A screwdriver floats up and down on a short slide, and a coil spring presses it down. I need what the spring pushes against.

It mounts on the top edge of an 11 mm thick aluminium plate. Measured from that plate's rear face, M3 threads lie 5.5 forward, 5 each side of centre. The spring, 8.5 outside, stands on an axis 30.5 forward. A 4 mm guide pin slides through on the same axis; its 7 mm head rests on top when the driver hangs. A sleeve 6 mm outside, round the pin, strikes from below at the end of the float. Spring force is 12 to 22 N, but a crash can push up through the sleeve with 200 N. A bar rises behind the plate, flush with its rear face, the driver's cover rises past 44 forward, and a fitting hangs 12 above the plate. 120 a year.

The crash sizes this piece, not the spring. It is a small cantilever, 20 wide, and the weakest section runs through its two 3.4 mm screw holes, 25 mm behind the pin. The spring, fully squeezed by then, adds its 22 N on the same axis. With 4 mm of thickness that is 222 × 25 / (13.2 × 4² / 6) = 158 MPa. Stainless 304 yields at about 210, so it springs back, and it needs no coating where pin and sleeve rub.

It is a flat plate, 37.5 x 20 with 3 mm corners, laser cut and drilled. It starts 0.5 forward of the rear face, clear of the bar, and ends 38 forward, 6 short of the moving cover, and with M3 heads on top it stays under the fitting.

The pin's hole is 4.5. That gives the 4 mm pin 0.25 of room each way, and still leaves a rim for the 6 mm sleeve and the 7 mm head to land on. It covers a straight shift of 0.2 in the screw holes, but not a swing: with the screws only 5 off centre, the same play becomes 0.2 × 25 / 5 = 1 mm at the pin. So tighten the screws with the pin in place and centred in its hole, before the fitting goes on above them.

The model, in CadQuery:

```python
"""Spring seat. The aluminium plate's rear face is at x = 203; its top edge, on which the seat lies, is at z = 0."""

import cadquery as cq

CLEAR = {3: 3.4, 4: 4.5, 5: 5.5, 6: 6.6, 8: 9}  # ISO 273, medium
SEAT = 1
SIDES = (-1, 1)

BLOCK_H = 13
CARRIAGE_X1 = 203
TOOL_PLATE_T = 11
TOOL_PLATE_X1 = CARRIAGE_X1 + TOOL_PLATE_T
FLOAT_RAIL_X = TOOL_PLATE_X1 - SEAT
DRIVER_SLIDE_X0 = FLOAT_RAIL_X + BLOCK_H - SEAT
DRIVER_SLIDE_T = 16
DRIVER_SLIDE_X1 = DRIVER_SLIDE_X0 + DRIVER_SLIDE_T
FLOAT_X = (DRIVER_SLIDE_X0 + SEAT + DRIVER_SLIDE_X1) / 2
SPRING_SEAT_T, SPRING_SEAT_HALF = 4, 10
SPRING_SEAT_SCREWS = [(CARRIAGE_X1 + TOOL_PLATE_T / 2, s * 5) for s in SIDES]

seat = (
    cq.Workplane("XY")
    .center((CARRIAGE_X1 + DRIVER_SLIDE_X1 + 0.5) / 2, 0)
    .rect(DRIVER_SLIDE_X1 - CARRIAGE_X1 - 0.5, 2 * SPRING_SEAT_HALF)
    .extrude(SPRING_SEAT_T)
    .edges("|Z")
    .fillet(3)
    .faces(">Z")
    .workplane(origin=(0, 0, 0))
    .pushPoints(SPRING_SEAT_SCREWS)
    .hole(CLEAR[3])
    .faces(">Z")
    .workplane(origin=(0, 0, 0))
    .pushPoints([(FLOAT_X, 0)])
    .hole(4.5)
)

result = seat
```
